A small gear motor turns a wheel's adjusting screw through one pair of spur gears, and its pinion is needed four times a year. The mating gear, of aluminium 7075-T6, has 78 teeth of module 1 and 20 degrees, 8 mm wide, at a centre distance of 54 mm; the motor's shaft is 8 mm across with a flat 1 mm deep, and extends 8 mm past the gear's inboard face. The pinion turns at about 410 rpm in either direction, gives up to 4.7 N m for a few seconds at a time, and runs in grease inside a closed hub.

Centre distance and mating gear settle the teeth: 2 × 54 − 78 = 30 of module 1, on a pitch circle of 30 mm. The face is 8 mm wide, like the gear's.

At 4.7 N m the tooth force is 4.7 / 0.015 = 313 N. With a form factor of 0.36, the root stress is 313 / (8 × 1 × 0.36) = 109 MPa, which C45 bears easily. Wear matters more. Each pinion tooth meets the gear 2.6 times as often as each gear tooth meets the pinion, but the gear's aluminium is softer and wears first, and a roughened pinion would file it away. So the teeth are hobbed, then hardened on their flanks to stay smooth, and the piece is oiled against rust. They are cut 0.08 mm thin, to run freely if the centres are slightly close.

An M4 set screw on the shaft's flat holds the pinion in both directions. It needs its own place beside the teeth, so a hub 18 mm across and 8 mm long uses the rest of the shaft, with the screw in its middle.

The model, in FreeCAD:

```python
"""Motor pinion. z = 0 is the wheel's middle and z points outboard, so the gear's inboard face lies at z = -50."""

import math
import FreeCAD as App
import Part
from FreeCAD import Vector

LEAD_IN = 0.5
MODULE = 1
PINION_TEETH = 30
BACKLASH = 0.08
GEAR_Z = (-50, -42)
PINION_HUB = 18
PINION_END = -58
GEARBOX_SHAFT = 8


def polar(r, angle):
    return r * math.cos(math.radians(angle)), r * math.sin(math.radians(angle))


def outline(*corners):
    """Half section of a turned piece: (radius, height) or (radius, height, chamfer)."""
    points = []
    for k, (r, z, *edge) in enumerate(corners):
        for other in (corners[k - 1], corners[(k + 1) % len(corners)]) if edge else ():
            share = edge[0] / math.dist((r, z), other[:2])
            points.append((r + (other[0] - r) * share, z + (other[1] - z) * share))
        if not edge:
            points.append((r, z))
    return points


def section(points):
    corners = [Vector(r, 0, z) for r, z in points]
    return Part.Face(Part.makePolygon(corners + corners[:1]))


def tooth_gaps(count):
    """The gaps between involute spur teeth of 20 degrees; the first tooth lies on +x."""
    pitch_r, angle = MODULE * count / 2, math.radians(20)
    base, root, tip = pitch_r * math.cos(angle), pitch_r - 1.25 * MODULE, pitch_r + MODULE + 0.1
    involute = lambda a: math.tan(a) - a
    half = lambda r: math.degrees((math.pi * MODULE / 2 + BACKLASH) / (2 * pitch_r) - involute(angle) + involute(math.acos(min(base / r, 1))))
    right, left = ([Vector(*polar(r, side * half(r)), 0) for r in (root, pitch_r, tip)] for side in (-1, 1))
    gap = Part.Face(Part.Wire([
        Part.Arc(*right).toShape(),
        Part.LineSegment(right[2], left[2]).toShape(),
        Part.Arc(*left[::-1]).toShape(),
        Part.LineSegment(left[0], right[0]).toShape(),
    ]))
    return [gap.rotated(Vector(0, 0, 0), Vector(0, 0, 1), (k + 0.5) * 360 / count) for k in range(count)]


PINION_TIP_R = MODULE * (PINION_TEETH + 2) / 2
SET_SCREW_Z = (PINION_END + GEAR_Z[0]) / 2
PINION_BLANK = outline((GEARBOX_SHAFT / 2, PINION_END), (PINION_HUB / 2, PINION_END, LEAD_IN), (PINION_HUB / 2, GEAR_Z[0]), (PINION_TIP_R, GEAR_Z[0]),
                       (PINION_TIP_R, GEAR_Z[1]), (GEARBOX_SHAFT / 2, GEAR_Z[1]))

pinion = section(PINION_BLANK).revolve(Vector(0, 0, 0), Vector(0, 0, 1), 360)
# Turn the seam into a tooth gap, away from the set screw
pinion.rotate(Vector(0, 0, 0), Vector(0, 0, 1), 180 + 180 / PINION_TEETH)

gaps = [gap.translated(Vector(0, 0, GEAR_Z[0])).extrude(Vector(0, 0, GEAR_Z[1] - GEAR_Z[0])) for gap in tooth_gaps(PINION_TEETH)]
pinion = pinion.cut(gaps)
pinion = pinion.cut(Part.makeCylinder(4 / 2, PINION_HUB / 2, Vector(PINION_HUB / 2, 0, SET_SCREW_Z), Vector(-1, 0, 0)))

result = pinion
Part.show(result)
```
